- Leads air from a port in a round valve casing into a tube beside it, turning it in very little room.
- Datum: the valve's axis. Casing 22 mm outside; the port is 10.4 mm in diameter, radial, at 45 degrees to the tube.
- Tube: axis 8.5 mm to one side of the valve's axis, bore 11.6 mm, outside 12.5 or 13 mm. Its end must stop squarely 11 mm from the valve's axis, measured along the tube.
- The next valve has the same fitting facing this one, 30 mm between axes, so each has 15 mm.
- Air bore 10.4 mm, airtight, wet with breath.
- Worst load: 4.5 N m of bending at the tube's end, from a hand rest carried by the tube.
- 2,600 a year.

With at most 15 mm from valve axis to mouth there is no room to bend an 11.5 mm tube, so this is a solid elbow: nickel silver bar, turned outside, bored from the mouth and hollowed across its side to sit on the 22 mm casing.

The bore is 10.4 mm and 11.7 mm deep with a 5 mm corner radius. The port's far edge lies 11.3 mm from the mouth, so the cavity just uncovers it. The domed outside leaves 0.9 mm of wall.

A spigot 11.5 mm in diameter and 3.5 mm long enters the tube with 0.1 mm of braze gap on the diameter, a lap of six walls. The 12.2 mm body behind it forms the shoulder that stops and squares the tube at 11 mm. The mouth ends at 14.5 mm, 1 mm from its neighbour.

The spigot's root is the weak section: 4,500 / 49.4 = 91 MPa, which brazed, softened nickel silver bears.

CAD program (OpenSCAD, mm):

```openscad
// Knuckle. Cut from bar, since tube can't be bent so tightly here.
// The origin is the centre of its mouth; the valve's axis runs along y through x = 8.5, z = 14.5.

$fn = 96;

BORE = 10.4;
TUBE = 11.5;
WAY = 8.5;
CASING = 22;
KNUCKLE = 12.2;
KNUCKLE_DOME = 8;
KNUCKLE_END = 14.5;
SLEEVE_START = 11;
eps = 0.01;

// A half section of [radius, z] or [radius, z, fillet], revolved about z.
module turned(corners) {
    rotate_extrude()
        polygon([
            for (c = corners)
                if (len(c) == 3)
                    for (i = [0 : $fn / 4])
                        let (a = i * 360 / $fn)
                            [c[0] - c[2] + c[2] * cos(a), c[1] - c[2] + c[2] * sin(a)]
                else
                    c
        ]);
}

// Along z, from its mouth to its dome. The shoulder squares and stops the tube that is put on.
module knuckle_blank() {
    r = KNUCKLE / 2;
    lap = KNUCKLE_END - SLEEVE_START;
    long = KNUCKLE_END - KNUCKLE_DOME + r;
    turned([[0, 0], [TUBE / 2, 0], [TUBE / 2, lap], [r, lap], [r, long, r - 0.5], [0, long]]);
}

module bore() {
    deep = KNUCKLE_END - KNUCKLE_DOME + BORE / 2;
    turned([[0, -eps], [BORE / 2, -eps], [BORE / 2, deep, 5], [0, deep]]);
}

module casing() {
    translate([WAY, 0, KNUCKLE_END])
        rotate([90, 0, 0])
            cylinder(d = CASING, h = 20, center = true, $fn = 192);
}

difference() {
    knuckle_blank();
    bore();
    casing();
}
```
